- Covers the brush roller of a robot vacuum, carries it over uneven floor and leads dirt out behind.
- Datum: middle of the roller's axis; x rearward, y along the axis, z up, in mm. Ground at z -20.
- Roller: sweeps a radius of 21.2 over y ±76; its end discs, 24 across, reach y ±78. The end at y -84, in a carrier 9.8 wide, leaves downward; the other then tilts out of the gearbox's square socket.
- Gearbox: seats at y 84, fixed at (x 4, z 16.5) and (x -35.5, z 3.5). Torque up to 0.1 N m.
- Swings about an axis at x -50, z 3.5, in saddles for 5 mm journals at y ±42 to 47; 2° down, onto a floor at z 0.5, and 4° up.
- A soft boot is bonded on at x 26, round an opening of 106 x 11 from z 7 to 18; its lip reaches 6 beyond the opening.
- A 9 mm coil spring presses down at x 0, y -70, z 24, with 2 N.
- A guard clips on from below at y ±68. A duct lies above z 30.5; its stop, at x -5 to 2 and y ±1, reaches down to z 27.2 and ends the upward swing.
- 100,000 a year.

The shape is an arch that follows the brush closely: 21.5 mm inside against 21.2 swept, so dirt is carried to the outlet and not past it. Walls of about 2 mm in ABS are enough for a 2 N spring and 0.1 N m. Under the outlet, though, wall and flange alone would merge into a solid bar over 4 mm thick and 6 high, which would sink at the boot's bonding face. So a groove runs along the flange's rear face, from z 3 to 5 and in to x 23.2 over y ±53. The outlet's slide forms it; about 2 mm stays above, below and in front of it, and the boot's lip keeps its outer 2 mm to bond on, 1.7 at the groove's corners. Past each end of the groove the bar stays solid for 6 mm, and the boot's glue has to fill a slight sink there.

I part the mould at z = 3.5, through the middle of the trunnions, so their 5 mm journals come out without slides. Two arms carry them. Their undersides slope by 2°, so at full sink they lie flat on the floor and act as the lower stop.

One slide forms the outlet, and a flange round it gives the boot its bonding face. A small cut blunts the outlet's lower edge. A second slide forms the gearbox seat and its screw holes. The end walls have slots open below, 10.3 mm wide at the mouth and 9.9 at the top, so the roller tilts down and out once the guard is off. Small ledges at y = ±68 catch the guard's tabs. A hollow peg centres the spring.

CAD program (build123d, mm):

```python
"""Roller housing."""

from functools import cache
from math import radians, tan
from build123d import *

WALL = 2.2  # at the arch's crown
DRAFT = 0.6
COVE = 1  # twice the radius of the trough's end corners
SIDES = (-1, 1)
SMALL_PILOT = 1.7
SMALL_BOSS = 4.6
R = 175
FLOOR = 20.5
ROLLER_X = 38
ROLLER_Z = 20
ROLLER_HALF = 76
TROUGH_R, TROUGH_HALF, TROUGH_FOOT, TROUGH_SPLIT = 21.5, 84, -14, 3.5
FLOAT_X = -50
FLOAT_Y = 40
SINK = 2
OUTLET_Z, DUCT_HALF, MOUTH_X = (7, 18), 53, 64
BOOT_RIM = 6
FLOAT_SPRING_Y = -70
FLOAT_SPRING_Z = 24
FLOAT_SPRING_D = 9
CATCH_Y, CATCH_W = 68, 12
ROLLER_SCREWS = [(4, -16.5), (-35.5, -3.5), (12, 12)]  # x and depth; the first two hold the case to the housing


def cut(*shapes):
    add(list(shapes), mode=Mode.SUBTRACT)


def prism(sketch, z0, z1, angle=DRAFT):
    """The outline at z0, drawn in by the draft angle on its way to z1."""
    way = 1 if z1 > z0 else -1
    with BuildPart() as body:
        extrude(sketch.moved(Pos(0, 0, z0)), abs(z1 - z0), dir=(0, 0, way))
        if angle:
            draft([f for f in body.faces() if abs(f.normal_at().Z) < 0.01], Plane((0, 0, z0), z_dir=(0, 0, way)), angle)
    return body.part


def block(x0, x1, y0, y1, z0, z1, corner=0, angle=DRAFT):
    with BuildSketch() as outline, Locations(((x0 + x1) / 2, (y0 + y1) / 2)):
        RectangleRounded(abs(x1 - x0), abs(y1 - y0), corner) if corner else Rectangle(abs(x1 - x0), abs(y1 - y0))
    return prism(outline.sketch, z0, z1, angle)


def box(x0, x1, y0, y1, z0, z1):
    return block(x0, x1, y0, y1, z0, z1, angle=0)


def pegs(points, d, z0, z1, angle=DRAFT):
    """Round posts or core pins, d across at z0."""
    with BuildSketch() as outline:
        Circle(d / 2)
    one = prism(outline.sketch, z0, z1, angle)
    return [one.moved(Pos(*p)) for p in points]


def peg(d, z0, z1, at=(0, 0), angle=DRAFT):
    return pegs([at], d, z0, z1, angle)[0]


def rod(d, z0, z1, at=(0, 0)):
    return peg(d, z0, z1, at, 0)


def rod_y(d, y0, y1, x, z):
    return rod(d, y0, y1, (x, -z)).moved(Rot(-90, 0, 0))


def polygon(points, grow=0):
    with BuildSketch() as outline:
        Polygon(*points, align=None)
        if grow:
            offset(amount=grow, kind=Kind.INTERSECTION)
    return outline.sketch


def along_y(sketch, y0, y1):
    """A side view (x, z), carried from y0 to y1."""
    return prism(sketch, -y0, -y1, 0).moved(Rot(90, 0, 0))


def along_x(body):
    """Lays a body that is drawn along z, with x for y and y for z, along x."""
    return body.moved(Plane.YZ.location)


def common(*shapes):
    with BuildPart() as body:
        add(shapes[0])
        for shape in shapes[1:]:
            add(shape, mode=Mode.INTERSECT)
    return body.part


FAR = R + 30


def spring_peg(root, tip, at):
    """Holds one end of the roller's spring."""
    return peg(7.6, root, tip, at, 8) - peg(3.6, tip, root, at, 2)


TROUGH_OUT = TROUGH_R + 2.5
MOUTH = MOUTH_X - ROLLER_X


def arch(half, shoulder, top, foot):
    with BuildSketch() as outline:
        with BuildLine():
            ThreePointArc((half, shoulder), (0, top), (-half, shoulder))
            Polyline((-half, shoulder), (-foot, TROUGH_FOOT), (foot, TROUGH_FOOT), (half, shoulder))
        make_face()
    return along_y(outline.sketch, -TROUGH_HALF - 1, TROUGH_HALF + 1)


def trough_room():
    sill = block(0, TROUGH_R - 0.4, -DUCT_HALF, DUCT_HALF, 0, OUTLET_Z[0] + 2)  # blunts the outlet's lower edge
    with BuildPart() as room:
        add(common(arch(TROUGH_R + 0.1, 1, TROUGH_R, TROUGH_R + 0.3), block(-30, 30, 1.8 - TROUGH_HALF, TROUGH_HALF - 1.8, TROUGH_FOOT, 30)))
        fillet(room.edges().filter_by(lambda e: abs(e.center().Y) > ROLLER_HALF and e.center().Z > TROUGH_FOOT + 1), COVE / 2)
        add(sill)
    return room.part


def outlet_passage():
    return along_x(block(-DUCT_HALF, DUCT_HALF, *OUTLET_Z, MOUTH, 8, 2))


def flange_groove():
    """Under the outlet, where wall and flange would merge into a thick bar and sink. It stays inside the boot's bond."""
    return along_x(block(-DUCT_HALF, DUCT_HALF, OUTLET_Z[0] - 4, OUTLET_Z[0] - 2, MOUTH, MOUTH - 2.8))


def end_slot(side):
    """Open downward, for the roller's ends."""
    return block(-5.15, 5.15, side * (TROUGH_HALF - 4), side * (TROUGH_HALF + 3), TROUGH_FOOT - 1, 5)


def case_screw_holes():
    return [rod_y(SMALL_PILOT, TROUGH_HALF - 7.6, TROUGH_HALF + 2, x, -depth) for x, depth in ROLLER_SCREWS[:2]]


@cache
def make_roller_housing():
    (top_x, top_z), (front_x, _), rest = ROLLER_SCREWS[0], ROLLER_SCREWS[1], FLOOR - ROLLER_Z
    with BuildPart() as housing:
        add(arch(TROUGH_OUT, TROUGH_SPLIT, TROUGH_R + WALL, TROUGH_OUT - 0.2))
        add(block(-30, 30, -TROUGH_HALF - 0.2, TROUGH_HALF + 9, TROUGH_SPLIT, 30) + block(-30, 30, -TROUGH_HALF - 0.2, TROUGH_HALF + 9, TROUGH_SPLIT, -30),
            mode=Mode.INTERSECT)
        cut(box(-30, 30, TROUGH_HALF, TROUGH_HALF + 9, -30, 30))
        add(block(5, MOUTH - 1, -DUCT_HALF - 2.2, DUCT_HALF + 2.2, TROUGH_SPLIT, OUTLET_Z[1] + 2))
        flange = block(MOUTH - 2.4, MOUTH + 1, -DUCT_HALF - BOOT_RIM - 0.3, DUCT_HALF + BOOT_RIM + 0.3, OUTLET_Z[0] - BOOT_RIM, OUTLET_Z[1] + BOOT_RIM)
        add(flange - box(MOUTH, MOUTH + 2, -FAR, FAR, -30, 30))  # seat of the boot
        root = 1 - TROUGH_OUT
        arm = polygon([(FLOAT_X, rest), (root, rest + (root - FLOAT_X) * tan(radians(SINK))), (root, 2 * TROUGH_SPLIT - rest), (FLOAT_X, 2 * TROUGH_SPLIT - rest)])
        for s in SIDES:
            y0, y1 = sorted((s * (FLOAT_Y - 1.5), s * (FLOAT_Y + 1.5)))
            add([along_y(arm, y0, y1), rod_y(6, y0, y1, FLOAT_X, TROUGH_SPLIT),  # sunk fully, the arms lie on the chassis
                 rod_y(5, s * FLOAT_Y, s * (FLOAT_Y + 7.5), FLOAT_X, TROUGH_SPLIT)])
            add([box(t * (TROUGH_OUT - 1), t * (TROUGH_OUT + 0.8), s * CATCH_Y - CATCH_W / 2, s * CATCH_Y + CATCH_W / 2, TROUGH_SPLIT - 1.5, TROUGH_SPLIT + 0.5)
                 for t in SIDES])  # the guard's catches
        add([box(front_x, 1 - TROUGH_OUT, TROUGH_HALF - 2.4, TROUGH_HALF, TROUGH_SPLIT - 2.2, TROUGH_SPLIT + 2.2),
             rod_y(SMALL_BOSS, TROUGH_HALF - 7.6, TROUGH_HALF, front_x, TROUGH_SPLIT)])
        add(peg(FLOAT_SPRING_D + 1, TROUGH_R - 2, FLOAT_SPRING_Z, (0, FLOAT_SPRING_Y)))
        add(spring_peg(FLOAT_SPRING_Z, FLOAT_SPRING_Z + 5, (0, FLOAT_SPRING_Y)))
        cut(trough_room())
        add(block(top_x - 2.1, top_x + 2.1, TROUGH_HALF - 7.6, TROUGH_HALF - 1, TROUGH_R + 0.5, -top_z - 2.2))
        cut(outlet_passage(), flange_groove(), *[end_slot(s) for s in SIDES], *case_screw_holes())
    return housing.part


result = make_roller_housing()
```
